One pattern of pull handle is wanted for two places on a factory vehicle. Two go on the front wall, where people push or pull the dead vehicle. The third draws out an 80 kg battery tray on ball slides.

In both places it is held from behind by two M6 screws, 120 mm apart. The sheet that they pass is 5 mm thick in all on the wall (screws 16 mm long) and 3 mm on the tray (screws 10 mm long). A gloved hand must fit behind the grip: 90 mm long, 30 mm deep. On the front wall the handle must stay behind the bumper's nose, which is 70 mm proud. Reckon with 300 N on one handle. 180 a year, in a hall with some coolant about.

A bow of 12 mm round S235 rod, bent cold and powder-coated, needs no weld and no mould. The legs are 120 mm apart on centres, which leaves 108 mm between them, and still 97 mm inside the bends at 30 mm depth. The grip's centreline stands 38 mm off the wall, so the depth behind it is 32 mm and the whole handle is 44 mm proud, well behind the bumper.

With 300 N at mid-grip, taken as a simple beam, the moment is 300 × 120 / 4 = 9 N m. A 12 mm rod then sees 53 MPa.

The screws come from behind, so the rod's ends are tapped M6, 14 mm deep. The long screw enters 11 mm and the short one 7 mm. The bends have an 18 mm centreline radius, which leaves 20 mm of straight leg. The tap drill ends after about 18 mm, before the bend begins.

CAD program (build123d, mm):

```python
"""Handle."""

import math
from build123d import *

Y = Vector(0, 1, 0)
PITCH = {3: 0.5, 4: 0.7, 5: 0.8, 6: 1.0, 8: 1.25, 10: 1.5, 12: 1.75}


def pm(size, centre=0):
    return centre - size / 2, centre + size / 2


HANDLE_SPAN = 120
HANDLE_OUT = 38
HANDLE_D = 12
HANDLE_BEND = 18
HANDLE_THREAD = 14


def pegs(points, way, d, length, mode=Mode.ADD):
    with Locations(*[Plane(p, z_dir=way) for p in points]):
        Cylinder(d / 2, length, align=(Align.CENTER, Align.CENTER, Align.MIN), mode=mode)


def holes(points, way, d, depth):
    pegs(points, way, d, depth, Mode.SUBTRACT)


def blind_threads(points, way, d, depth):
    """Tapped holes, drilled three pitches deeper."""
    core, drilled = d - PITCH[d], depth + 3 * PITCH[d]
    holes(points, way, d, depth)
    holes(points, way, core, drilled)
    with Locations(*[Plane(Vector(p) + way * drilled, z_dir=way) for p in points]):
        Cone(core / 2, 0, core / 2 * math.tan(math.radians(20)), align=(Align.CENTER, Align.CENTER, Align.MIN), mode=Mode.SUBTRACT)


a, b = pm(HANDLE_SPAN)
with BuildPart() as handle:
    with BuildLine(Plane.YZ) as bow:
        FilletPolyline((0, a), (-HANDLE_OUT, a), (-HANDLE_OUT, b), (0, b), radius=HANDLE_BEND)
    with BuildSketch(Plane((0, 0, a), z_dir=-Y)):
        Circle(HANDLE_D / 2)
    sweep(path=bow.line)
    blind_threads([(0, 0, a), (0, 0, b)], -Y, 6, HANDLE_THREAD)

result = handle.part
```
